Last casing of a robot arm, between the wrist and a tool flange that measures force. Heights are from the tool face.

- Wrist: spigot 68.93 mm across, 7 long, its seam at 46.1, with eight radial M3 threads 3.8 mm below the seam, the first at 22.5°. The wrist's own casing begins at the seam and does not turn with the spigot, so the part must end 0.2 mm short of it. A rubber band on a 75 mm seat covers the screws.
- Force sensor: a disc 69.36 mm across, from 17 to 23, put in from below. On a 60 mm circle it has four M3 threads at 45° and two 3 mm pins at 0° and 180°. Its middle, 54 mm across, must stay free.
- Tool flange: 68.8 mm across below the sensor, with an O-ring at 8.8. Below 6.5 it stands free.
- Circuit board: 66.4 mm across, underside at 26.6, put in from above, two M2.5 screws on the 60 mm circle at 90°. Four notches in its rim, 7.5 mm wide, clear the heads of the sensor's M3 screws, which stand on the same seat.
- Socket: M8 x 0.5 thread, 10 mm flange, at 180°, height 32.5.
- Torque: 40 Nm when the wrist's brake slips. Splashes. 4,000 a year.

Sensor and board enter from opposite ends, and both need a flat seat. A ring-shaped ledge between them gives one to each: from 23 to 26.6 mm, bored 54 mm to leave the sensor's middle free. All else is a round wall, so I turn it from 6061-T6 tube.

The lower bore is 69.4 mm. It guides the sensor and is the sealing face for the flange's O-ring. Above the ledge the bore is 67 mm, 0.3 mm clear of the board all round, and then 69 mm for the wrist's spigot.

The outside is 76 mm, which leaves 4.5 mm of wall at the socket: enough for its fine thread behind a small spot face.

The two pins carry the torque. 40 Nm over 60 mm is 667 N each, and on 3 x 3.4 mm of ledge, as the pins stop 0.2 mm short of the board, that presses with 65 MPa. The screws only clamp. The housing is anodised.

The model, in CadQuery:

```python
"""Tool housing."""

import cadquery as cq

TOOL_OFFSET = 99.6
CLEAR = {2: 2.4, 2.5: 2.9, 3: 3.4, 4: 4.5, 5: 5.5, 6: 6.6, 8: 9}
LEAD = 0.4  # lead-in chamfers
SEAM_GAP = 0.2
SEAM_SCREWS = 8

SEAM_LIP = 37.5  # radius under the band
SEAM_BORE = 34.5  # radius of the socket
SEAM_DEPTH = 7
SEAM_SCREW = 3
SEAM_SCREW_HEAD = 5.5  # ISO 14581
SEAM_SCREW_AT = 3.8  # from the seam

PORT_LEDGE = 1
SMALL_OUT = 53.5  # from the port's axis to the output seam
ISO_DEEP = 6.5
TOOL_LONG, TOOL_R, TOOL_BORE = TOOL_OFFSET - SMALL_OUT, 38, 34.7
LEDGE_AT = 23
LEDGE_TOP = 26.6
LEDGE_BORE = 27
RIM_CIRCLE = 30
SOCKET_AT = 32.5
SOCKET_FACE = 37.3


def seam_countersinks():
    """The radial countersunk holes of the seam."""
    sink, hole = SEAM_SCREW_HEAD / 2 + 0.2, CLEAR[SEAM_SCREW] / 2
    countersink = (
        cq.Workplane("XZ")
        .polyline([(0.1, 0), (0.1, sink + 0.1), (hole - sink, hole), (-6, hole), (-6, 0)])
        .close()
        .revolve(360, (0, 0), (1, 0))
        .val()
    )
    return (
        cq.Workplane("XY", origin=(0, 0, TOOL_LONG - SEAM_SCREW_AT))
        .polarArray(SEAM_LIP, 180 / SEAM_SCREWS, 360, SEAM_SCREWS)
        .eachpoint(lambda loc: countersink.moved(loc), True)
    )


def tool_housing_blank():
    ledge, end, room = TOOL_LONG - SEAM_DEPTH, TOOL_LONG - SEAM_GAP, SEAM_BORE - PORT_LEDGE
    return (
        cq.Workplane("XZ")
        .polyline([
            (TOOL_BORE, ISO_DEEP + 0.5), (TOOL_BORE + 0.5, ISO_DEEP),
            (TOOL_R - 2, ISO_DEEP), (TOOL_R, ISO_DEEP + 2),
            (TOOL_R, ledge), (SEAM_LIP, ledge), (SEAM_LIP, end),
            (SEAM_BORE + LEAD, end), (SEAM_BORE, end - LEAD),
            (SEAM_BORE, ledge), (room, ledge),
            (room, LEDGE_TOP), (LEDGE_BORE, LEDGE_TOP), (LEDGE_BORE, LEDGE_AT), (TOOL_BORE, LEDGE_AT),
        ])
        .close()
        .revolve(360, (0, 0), (0, 1))
    )


def make_tool_housing():
    rim = cq.Workplane("XY", origin=(0, 0, LEDGE_AT))
    socket = cq.Workplane("YZ", origin=(-SOCKET_FACE, 0, SOCKET_AT))
    thick = LEDGE_TOP - LEDGE_AT
    return (
        tool_housing_blank()
        .cut(seam_countersinks())
        .copyWorkplane(rim)
        .polarArray(RIM_CIRCLE, 45, 360, 4).circle(CLEAR[3] / 2).cutBlind(thick)
        .copyWorkplane(rim)
        .polarArray(RIM_CIRCLE, 90, 360, 2).circle(1.25).cutBlind(thick)
        .copyWorkplane(rim)
        .polarArray(RIM_CIRCLE, 0, 360, 2).circle(1.5).cutBlind(thick)
        .cut(socket.circle(5.5).extrude(-2))
        .cut(socket.circle(4).extrude(5))
    )


result = make_tool_housing()
```
